- Job: ties the rear of an electric push rod to the machine's fork, and can be set to any angle about the push line before it is locked.
- Datum: centre of the housing's rear face, which has an M24 x 1.5 hole, 9.3 mm deep.
- A thin M24 x 1.5 nut, 4 mm thick, locks against that face.
- Inside the hole turns the drive screw's lock nut, 18.5 mm across corners, reaching to 5.3 mm from the face; the screw's 10 mm end reaches to 3.5 mm.
- Pin: 12 h11, square to the push line, 23 mm behind the face.
- Fork: 26 mm wide, with 15 mm of room behind the pin.
- Load: 4 kN push and pull, 7.2 kN at overload.
- Outdoors under shelter, splashed. 5,000 a year.

The lug goes from a flat eye to a round stud and sits in the wet, so I cast it in 304 stainless by investment and machine only the stud and the eye. Metal thickens toward the stud, 7 mm round the eye, 15 in the blade and 24 at the stud, so the casting can be fed from that end.

The eye's boss is 25 wide and leaves 0.5 mm a side in the fork. Its 12.05 bore lets the pin swing, and pin pressure at overload is 7,200 / (12 x 25) = 24 N/mm². The edge lies 13 mm from the pin's centre.

The stud enters 9 mm and is hollowed 19.5 wide and 7 deep. That clears the turning nut's corners by 0.5 mm and the screw's end by 1.5 mm. About 1.3 mm of wall remains under the thread: 7,200 N / 87 mm² = 83 N/mm², well within cast 304. A relief behind the thread lets the tool run out.

CAD program (CadQuery, mm):

```python
"""Rear lug. It is turned in its M24x1.5 until the eye stands upright, and a nut locks it there. The hollow clears the screw's end."""

import cadquery as cq

EYE_D, EYE_EDGE = 12, 13  # the eye takes a 12 pin, in an E8 bore
BARREL_REAR = -32
LUG_THREAD = 24
REAR_EYE_AT, LUG_T, LUG_BOSS_D, LUG_BOSS_H, REAR_EYE_D = -55, 15, 19, 25, EYE_D + 0.05
LUG_STUD_L = 9
LUG_NECK_L = 6.5
LUG_HOLLOW_D = 19.5
LUG_HOLLOW_L = 7
LUG_BREAK = 0.3


def turned(*points):
    """A half section through (diameter, z) points, revolved about Z."""
    return (
        cq.Workplane("XZ")
        .polyline([(d / 2, z) for d, z in points])
        .close()
        .revolve(360, (0, 0, 0), (0, 1, 0))
    )


def eye_cylinder(diameter):
    """A cylinder on the eye's axis, as long as the boss."""
    return (
        cq.Workplane("XZ", origin=(0, LUG_BOSS_H / 2, LUG_EYE_Z))
        .circle(diameter / 2)
        .extrude(LUG_BOSS_H)
    )


LUG_EYE_Z = REAR_EYE_AT - BARREL_REAR
LUG_STUD = [(LUG_THREAD - 2, LUG_STUD_L), (LUG_THREAD, LUG_STUD_L - 1)]
LUG_RELIEF = (LUG_THREAD - 2, -LUG_NECK_L, 2 - LUG_NECK_L)


def lug_body():
    """The blade behind the stud, without the eye, whose axis is Y; z = 0 at the housing's rear face."""
    root = -LUG_NECK_L
    blade = (
        cq.Workplane("XZ", origin=(0, LUG_T / 2, LUG_EYE_Z))
        .moveTo(-EYE_EDGE, 0)
        .threePointArc((0, -EYE_EDGE), (EYE_EDGE, 0))
        .lineTo(EYE_EDGE, root - LUG_EYE_Z)
        .lineTo(-EYE_EDGE, root - LUG_EYE_Z)
        .close()
        .extrude(LUG_T)
        .faces("<Y or >Y")
        .edges("not >Z")
        .fillet(2)
    )
    body = (
        blade.union(eye_cylinder(LUG_BOSS_D))
        .edges("%CIRCLE")
        .filter(lambda e: abs(e.radius() - LUG_BOSS_D / 2) < 0.01)
        .fillet(1.4)
    )
    return body.union(
        turned(
            (0, root),
            (LUG_THREAD, root),
            (LUG_THREAD, root - 0.5),
            (LUG_T - 1, root - 4.5),
            (0, root - 4.5),
        )
    )


# the stud, with the thread relief at its root
stud = turned(
    (0, -LUG_NECK_L),
    (0, LUG_STUD_L),
    *LUG_STUD,
    (LUG_THREAD, LUG_RELIEF[2] + LUG_BREAK),
    (LUG_THREAD - 2 * LUG_BREAK, LUG_RELIEF[2]),
    (LUG_RELIEF[0], LUG_RELIEF[2]),
    (LUG_RELIEF[0], LUG_RELIEF[1]),
)
hollow = (
    cq.Workplane("XY", origin=(0, 0, LUG_STUD_L - LUG_HOLLOW_L))
    .circle(LUG_HOLLOW_D / 2)
    .extrude(LUG_HOLLOW_L)
)

result = (
    lug_body()
    .union(stud)
    .cut(hollow)
    .cut(eye_cylinder(REAR_EYE_D))
    .edges("%CIRCLE")
    .filter(lambda e: abs(e.radius() - REAR_EYE_D / 2) < 0.01)
    .chamfer(LUG_BREAK)
)
```
